Behind the motor of a robot joint, a plate carries the shaft's rear bearing and a brake. Its datum is the end of the motor's barrel, Ø60 inside and Ø68 outside, with six M2.5 threads on Ø64 every 60°; positive is away from the motor. The 25 × 37 × 7 bearing lies from −3 to +4 mm and must locate the shaft both ways against about 240 N. The Ø52 brake sits at +4 mm, covers the edge of the bearing's outer ring, and has three M2.5 screws on Ø46, at 0°, 120° and 240°. Windings end at −3 mm and leave Ø44 free; the Ø37 rotor ends at −6 mm. Three motor leads come out at 90°, radius 28 mm. The space is dry and closed. We build 1,800 a year.

The bearing is longer than the room between barrel and brake, so part of it has to dip into the motor. A boss of Ø41 does this: it goes inside the windings with 1.5 mm all round, and ends 1.5 mm before the rotor.

At the boss's end a lip 1.5 mm thick, bored Ø34, holds the bearing's outer ring one way. The brake's face holds it the other way, which saves a retaining plate and its screws. The bearing's bore is 36.99 mm, a light press fit.

The plate is 4 mm thick, with a 1.5 mm pilot of Ø59.96 that centres it in the barrel. The brake's threads run through both, 5.5 mm in all. A slot of 12 × 7 mm lets the motor leads out.

All fits are round about one axis, so it is turned from 6061-T6 bar and drilled.

CAD program (build123d, mm):

```python
"""Large bearing plate. z = 0 is the joint's centre: the end of the motor's barrel, the brief's datum, lies at z = 11, and +z points away from the motor."""

import math
from dataclasses import dataclass
from build123d import *

SLIP = 0.04
BEARING_FIT = 0.01
CAM_STEP = 1
LEAD, EDGE = 0.5, 0.3  # lead-in chamfer, broken edge
PITCH = {2: 0.4, 2.5: 0.45, 3: 0.5, 4: 0.7, 6: 1, 8: 1.25, 10: 0.75, 15: 1, 16: 1.5}
POINT_ANGLE = 118
WALL = 3.5
PORT_STEP = 0.2
SEAT_DEPTH = 4
SEAL_STEP = 0.5
SHOULDER_T = 5
SPOT_DEPTH = 1
CAP_SCREW_IN = 4
PILLAR_ANGLES, PLATE_ANGLES, BRAKE_ANGLES = (60, 180, 300), (0, 120, 240), (0, 120, 240)
MOTOR_LEAD_ANGLE = 90
LEAD_SLOT = (12, 7)
CARRIER_T = 5.5
NOSE_L = 7.5
PLATE_LIP = 1.5
END_TURNS = 3.5
PLATE_T = 4
PILOT_L = 1.5
RING_T = 1.5
RING_HUB = 3.5
CHIP_H, SOLDER_T, AIR_GAP, SET_RANGE = 0.9, 0.05, 0.35, 0.5  # a ring slides either way until it lies on a feeler foil on its chip
READ_GAP = CHIP_H + SOLDER_T + AIR_GAP
RING_PLAY = 0.4
SPIDER_FOOT = 2
SPIDER_WALL = 2
SPIDER_SEAT = 3.5
BOARD_T = 1.6
BOARD_HOLE = 2.7
ENCODER_UP = 7


@dataclass(eq=False)
class Size:
    """One size of joint. z runs along its axis toward the cap, x along the side port."""
    name: str
    r: float
    nose: float  # centre to the turning seam
    port: float  # centre to the port's seam
    rim: float
    cap_edge: float
    crown: float
    cap_screw_l: float
    spigot_d: float
    spigot_l: float
    screw_up: float  # seam to the radial screws
    spline_up: float  # seam to the reducer
    socket_d: float
    window_d: float
    port_screw: tuple
    pin_angle: float  # of the cross pin in an arm tube
    gear: int
    gear_name: str  # the catalogue gear whose sizes and ratings it has
    gear_d: float
    gear_l: float
    tilt_nm: float  # what the roller bearing bears at rest
    housing_angles: tuple  # the flexspline's screws: those that also hold the housing
    carrier_angles: tuple  # and those that hold the drive together without it
    dowel_angles: tuple
    spline_d: float
    spline_l: float
    spline_circle: float
    spline_screws: int
    spline_recess: float  # for their heads
    felt_t: float
    flex_d: float
    diaphragm_d: float
    brim_ring: tuple  # O-rings on the gear's two faces: bore, cord
    spline_ring: tuple
    motor_sink: float  # how far the motor lies in the carrier's flange
    stator_d: float
    stack: float
    rotor_d: float
    rotor_bore: float
    bearing: tuple  # number, bore, outside, width
    wave: tuple  # preload spring: sheet, free height, newtons as fitted
    shaft_seal: tuple  # bore, outside, width
    tip_seal: tuple
    shaft_bore: float
    square: float
    tail_d: float
    brake_d: float
    brake_l: float
    board_pillar: float
    tube_plug_r: float  # the inner bus socket on the drive board
    rated: float  # N m at the joint
    peak: float
    motor_nm: float
    motor_amps: float
    brake_nm: float
    grams: dict

    def __post_init__(s):
        s.port_r, s.bore_r = s.r - PORT_STEP, s.r - WALL
        s.cap_circle = s.r - CAP_SCREW_IN
        s.dowel_circle = s.socket_d / 2 - 4.5
        s.seal_d, s.ring_bore_r = s.socket_d - 2 * SEAL_STEP, s.socket_d / 2 - 7.5
        s.ring_top = s.spigot_l + 0.5
        s.gear_circle, s.gear_angles = s.gear_d / 2 - 3, sorted(s.housing_angles + s.carrier_angles)
        s.race_r, s.torque_circle = (s.spline_circle + s.gear_circle) / 2, s.gear_circle + 0.7
        s.race_bore_r = s.flex_d / 2 + 2
        s.carrier_r, s.pillar_circle = s.stator_d / 2 + 4, s.stator_d / 2 + 2
        s.brake_circle, s.lead_circle = s.brake_d / 2 - 3, s.stator_d / 2 - 2
        s.board_r = s.carrier_r  # the finished drive passes the housing's shoulder with its boards on
        s.tube_d, s.tube_end_d, s.tube_bore = s.shaft_bore - 1, s.shaft_bore - 2, s.shaft_bore - 4
        s.tube_top_d = s.tube_d - 0.5  # leaves a 1 mm wall under the flat
        s.journal_d, s.bearing_d, s.bearing_w = s.bearing[1:]
        s.cam_bore, s.foot_r = s.tip_seal[0] + CAM_STEP, s.pillar_circle - SPIDER_SEAT - SPIDER_WALL
        # levels, from the output to the cap
        s.z_flange = -s.nose - SEAT_DEPTH
        s.z_spline = s.spline_up - s.nose
        s.z_tip = s.z_spline - s.tip_seal[2] - 0.5
        s.z_tube = s.z_tip - 1
        s.z_race = s.z_spline + s.spline_l
        s.z_gear = s.z_spline + s.gear_l
        s.z_cam = s.z_spline + 0.5
        s.z_nose = s.z_gear - NOSE_L - s.motor_sink
        s.z_front = s.z_gear - 0.5 - s.motor_sink
        s.z_shoulder = s.z_gear + CARRIER_T
        s.z_floor = s.z_shoulder - s.motor_sink
        s.z_room = s.z_shoulder + SHOULDER_T + SPOT_DEPTH
        s.z_stack = s.z_floor + 1 + END_TURNS
        s.z_leads = s.z_stack + s.stack + END_TURNS
        s.z_plate = s.z_leads + 2 * PILOT_L
        s.z_brake = s.z_plate + PLATE_T
        s.z_rear = s.z_brake - s.bearing_w
        s.z_disc = s.z_brake + s.brake_l - 4
        s.z_encoder = s.z_brake + s.brake_l + ENCODER_UP
        s.z_hub = s.z_encoder - READ_GAP - RING_T - RING_HUB
        s.z_tail = s.z_hub - SET_RANGE
        s.z_spider = s.z_encoder + BOARD_T
        s.z_ring = s.z_spider + READ_GAP
        s.z_guide = s.z_ring + RING_T + RING_PLAY
        s.z_board = s.z_spider + SPIDER_FOOT + s.board_pillar
        s.brake_screw_l = 16 if s.brake_l > 12 else 12
        s.z_brake_seat = s.z_brake + s.brake_screw_l - 5


LARGE = Size("Large", r=45, nose=61, port=55, rim=47.5, cap_edge=68, crown=70.5, cap_screw_l=25,
             spigot_d=84, spigot_l=11.5, screw_up=5.7, spline_up=9, socket_d=76, window_d=56, port_screw=(4, 10), pin_angle=0,
             gear=20, gear_name="component set SHG-20-100-2A", gear_d=82, gear_l=29, tilt_nm=500,
             housing_angles=(15, 75, 105, 165, 195, 255, 285, 345), carrier_angles=(45, 135, 225, 315), dowel_angles=(0, 210),
             spline_d=70, spline_l=7.5, spline_circle=31, spline_screws=16, spline_recess=5.5, felt_t=6,
             flex_d=50.5, diaphragm_d=70, brim_ring=(70, 0.8), spline_ring=(54, 1),
             motor_sink=2.5, stator_d=60, stack=20, rotor_d=37, rotor_bore=28, bearing=(6805, 25, 37, 7), wave=(0.5, 2, 135),
             shaft_seal=(25, 32, 4), tip_seal=(20, 26, 4), shaft_bore=16, square=21, tail_d=20,
             brake_d=52, brake_l=14, board_pillar=6, tube_plug_r=19, rated=60, peak=107, motor_nm=0.8, motor_amps=5.5, brake_nm=1,
             grams=dict(spline=100, inner=175, outer=235, flex=95, cam=100, stator=315, rotor=66, brake=180, disc=12))


def slope(degrees):
    return math.tan(math.radians(degrees))


def on_face(r, angles, z, down=False):
    """Places on a bolt circle; their z points out of the metal."""
    return [Rot(0, 0, a) * Pos(r, 0, z) * Rot(180 * down, 0, 0) for a in angles]


def eased(points):
    """An outline of (r, z); a third number chamfers that corner."""
    out = []
    for k, (r, z, *size) in enumerate(points):
        if not size:
            out.append((r, z))
            continue
        for other in (points[k - 1], points[(k + 1) % len(points)]):
            f = size[0] / math.hypot(other[0] - r, other[1] - z)
            out.append((r + (other[0] - r) * f, z + (other[1] - z) * f))
    return out


def half_section(points):
    with BuildSketch(Plane.XZ) as sketch:
        Polygon(*eased(points), align=None)
    return sketch.sketch


def turned(points):
    with BuildPart() as part:
        revolve(half_section(points), Axis.Z)
    return part.part


@dataclass
class Holes:
    """A pattern of like holes. kind: drill, flat (a spot face or counterbore), tap or ream."""
    name: str
    places: list
    d: float
    depth: float
    kind: str = "drill"
    through: bool = False
    sink: float = 0  # countersink's diameter at the mouth
    above: float = 0  # metal that stands over the mouth

    @property
    def drill_d(self):
        return round(self.d - 0.2, 1) if self.kind == "ream" else round(self.d - (PITCH[self.d] if self.kind == "tap" else 0), 2)

    @property
    def drill_depth(self):
        return self.depth + (0 if self.through else {"tap": 1.6 * PITCH.get(self.d, 0), "ream": 0.6}.get(self.kind, 0))

    @property
    def point(self):
        return 0 if self.kind == "flat" else self.drill_d / 2 / slope(POINT_ANGLE / 2)


def drill(*patterns):
    """Cuts hole patterns into the piece that is being built."""
    for h in patterns:
        r, top = h.d / 2, h.above + 0.1
        outline = [(0, top), (h.sink / 2 + top, top), (r, r - h.sink / 2)] if h.sink else [(0, top), (r, top)]
        outline.append((r, -h.depth))
        if h.drill_depth > h.depth:
            outline += [(h.drill_d / 2, -h.depth), (h.drill_d / 2, -h.drill_depth)]
        tool = turned(outline + [(0, -h.drill_depth - (0 if h.through else h.point))])
        with Locations(*h.places):
            add(tool, mode=Mode.SUBTRACT)


def bearing_plate_outline(j):
    """The rear bearing locates the shaft both ways: its outer ring is shut in between this plate's lip and the brake."""
    bore, pilot, z_lip = (j.bearing_d - BEARING_FIT) / 2, (j.stator_d - SLIP) / 2, j.z_rear - PLATE_LIP
    lip, boss = j.bearing_d / 2 - PLATE_LIP, j.bearing_d / 2 + 2
    return [(lip, z_lip, EDGE), (boss, z_lip, EDGE), (boss, j.z_plate - PILOT_L), (pilot, j.z_plate - PILOT_L, EDGE), (pilot, j.z_plate),
            (j.carrier_r, j.z_plate), (j.carrier_r, j.z_brake, EDGE), (bore, j.z_brake, LEAD), (bore, j.z_rear), (lip, j.z_rear)]


def bearing_plate_holes(j):
    return [Holes("plate screws", on_face(j.pillar_circle, sorted(PILLAR_ANGLES + PLATE_ANGLES), j.z_brake), BOARD_HOLE, PLATE_T + 0.2, through=True),
            Holes("brake screws", on_face(j.brake_circle, BRAKE_ANGLES, j.z_brake), 2.5, PLATE_T + PILOT_L + 0.2, "tap", True)]


j = LARGE

with BuildPart() as part:
    revolve(half_section(bearing_plate_outline(j)), Axis.Z)
    with BuildSketch(Plane.XY.offset(j.z_brake)):  # the motor's leads pass here
        with PolarLocations(j.lead_circle, 1, MOTOR_LEAD_ANGLE):
            SlotOverall(*LEAD_SLOT, rotation=90)
    extrude(amount=-PLATE_T - PILOT_L, mode=Mode.SUBTRACT)
    drill(*bearing_plate_holes(j))

result = part.part
```
